- Closes the rear of a small robot motor, holds its rear bearing, and carries the brake and the pillars for board and cap.
- Datum: the motor carrier's rear face, z = 0; positive rearward. Angles are about the shaft.
- Carrier: bore Ø49.91; M3 threads at radius 30, at 90°, 210° and 330°. Windings end at −2.5, with a Ø32 opening.
- Bearing: 20 × 27 × 4, from −1 to +3, with a 1 mm spring washer behind.
- Brake: mounting face at +5.5, 0.3 Nm; M3 screws at radius 20, at 60°, 180° and 300°.
- M3 pillars on the same face: radius 27 at those angles; radius 30 at 0°, 120° and 240°.
- Housing bore: Ø67.
- A harness with 10.2 × 5.2 mm plugs passes at 25°, near the wall. The motor's lead leaves at 150°, radius 22.3, its plug already fitted.
- 1,500 a year.

The bearing must run true to the motor, so its seat and the plate's centring step are turned in one piece of 6061-T6. The Ø49.88 step enters the carrier by 2 mm. A short hub reaches 0.5 mm further, level with the windings' end.

Behind the Ø27.03 seat, a 1.5 mm web backs the spring washer; its Ø24.6 hole clears the shaft and inner ring.

The 5.5 mm plate gives each pillar's 5 mm stud a full thread. At the brake screws, the centring step makes it 7.5 mm thick. Their load is small: 0.3 / 0.020 / 3 = 5 N each.

Two cuts are milled through the Ø66 rim. A Ø16 bite passes the harness plugs and stops just outside the centring step. A 6 mm slot is open at the side, so the motor's lead is laid in without taking off its plug.

CAD program (FreeCAD, mm):

```python
"""Small brake plate. The carrier's rear face, the brief's z = 0, lies at z = 59 here; Z points rearward in both."""

import math
import FreeCAD as App
import Part
from FreeCAD import Vector

SLIP = 0.015
SHRINK = 0.045  # on the radius; half of it is left round a stator that is 60 K warmer
LEAD_IN, EDGE = 0.5, 0.3
M3, M3_CLEAR = 3, 3.4
SEAL = 4
WALL = 4
NOSE_GAP = 1
PLATE = 5.5
PLATE_PILOT = 2
PLATE_WEB = 1.5
WAVE_GAP = 1
BRAKE_SCREW_R = 20
PILLAR_R = 27
PILLAR_ANGLES, PLATE_ANGLES = (60, 180, 300), (90, 210, 330)
HARNESS_ANGLE = 25
MOTOR_ANGLE = 150
BITE_R = 8
LEAD_SLOT = 6

r = 37.5  # barrel
cap_angles = (0, 120, 240)
cap_r = 30
reducer_length = 28
setback = 0  # of cup and wave generator, from the reducer's rear face
dish = 0  # in the wave generator; the carrier's nose stands in it, with the lip seal and the front bearing
bearing_r = 13.5
bearing_width = 4
web_r = 12.3
stator_r = 25
stack = 12
end_turns = 3

bore_r = r - WALL
bolt_r = bore_r - 3.5
flange_r = bore_r - 0.5
stator_seat_r = stator_r - SHRINK
plate_bite_r = stator_r + BITE_R + 0.5
lead_r = stator_r - 2.7
hub_r = bearing_r + 2
gear_z = reducer_length - setback
shoulder_z = gear_z - dish
nose_z = shoulder_z + NOSE_GAP
front_bearing_z = nose_z + SEAL + 1
floor_z = front_bearing_z + bearing_width
stack_z = floor_z + 0.5 + end_turns
plate_z = stack_z + stack + end_turns + 0.5 + PLATE_PILOT
brake_z = plate_z + PLATE
rear_bearing_z = brake_z - PLATE_WEB - WAVE_GAP - bearing_width
hub_z = min(rear_bearing_z, plate_z - PLATE_PILOT) - LEAD_IN


def polar(r, angle, z=0):
    return Vector(r * math.cos(math.radians(angle)), r * math.sin(math.radians(angle)), z)


def around(r, angles, z=0):
    return [polar(r, a, z) for a in angles]


def chamfered(points):
    """An outline of (r, z) corners; a third number chamfers that corner."""
    out = []
    for k, p in enumerate(points):
        if len(p) == 2:
            out.append(p)
            continue
        for q in (points[k - 1], points[(k + 1) % len(points)]):
            share = p[2] / math.dist(p[:2], q[:2])
            out.append((p[0] + (q[0] - p[0]) * share, p[1] + (q[1] - p[1]) * share))
    return out


def turn(points, angle=0):
    """A round piece about Z; its seam lies at the angle."""
    outline = [polar(r, angle, z) for r, z in chamfered(points)]
    face = Part.Face(Part.makePolygon(outline + outline[:1]))
    return face.revolve(Vector(0, 0, 0), Vector(0, 0, 1), 360)


def holes(places, d, depth):
    """Holes that go down from each place."""
    return [Part.makeCylinder(d / 2, depth, p - Vector(0, 0, depth)) for p in places]


def brake_plate_section():
    pilot, seat = plate_z - PLATE_PILOT, rear_bearing_z + bearing_width + WAVE_GAP
    return [(bearing_r + SLIP, hub_z, EDGE), (hub_r, hub_z, EDGE), (hub_r, pilot), (stator_seat_r - SLIP, pilot, EDGE),
            (stator_seat_r - SLIP, plate_z), (flange_r, plate_z, EDGE), (flange_r, brake_z, LEAD_IN),
            (web_r, brake_z, EDGE), (web_r, seat), (bearing_r + SLIP, seat)]


def brake_plate_taps():
    return around(PILLAR_R, PILLAR_ANGLES, brake_z) + around(cap_r, cap_angles, brake_z) + around(BRAKE_SCREW_R, PILLAR_ANGLES, brake_z)


def lead_slot(depth):
    """The motor's lead is laid in from the side, with its plug on."""
    half, end = LEAD_SLOT / 2, lead_r + r
    arc = Part.Arc(Vector(lead_r, half, brake_z), Vector(lead_r - half, 0, brake_z), Vector(lead_r, -half, brake_z))
    sides = Part.makePolygon([Vector(lead_r, -half, brake_z), Vector(end, -half, brake_z),
                              Vector(end, half, brake_z), Vector(lead_r, half, brake_z)])
    slot = Part.Face(Part.Wire([arc.toShape()] + sides.Edges)).extrude(Vector(0, 0, -depth))
    return slot.rotated(Vector(0, 0, 0), Vector(0, 0, 1), MOTOR_ANGLE)


def brake_plate():
    through = PLATE + PLATE_PILOT
    piece = turn(brake_plate_section(), MOTOR_ANGLE)  # the lead's slot takes the seam away
    cutters = holes(brake_plate_taps(), M3, through)
    cutters += holes(around(bolt_r, PLATE_ANGLES, brake_z), M3_CLEAR, through)
    cutters += holes(around(plate_bite_r, [HARNESS_ANGLE], brake_z), 2 * BITE_R, through)
    cutters.append(lead_slot(through))
    return piece.cut(cutters)


result = brake_plate()
Part.show(result)
```
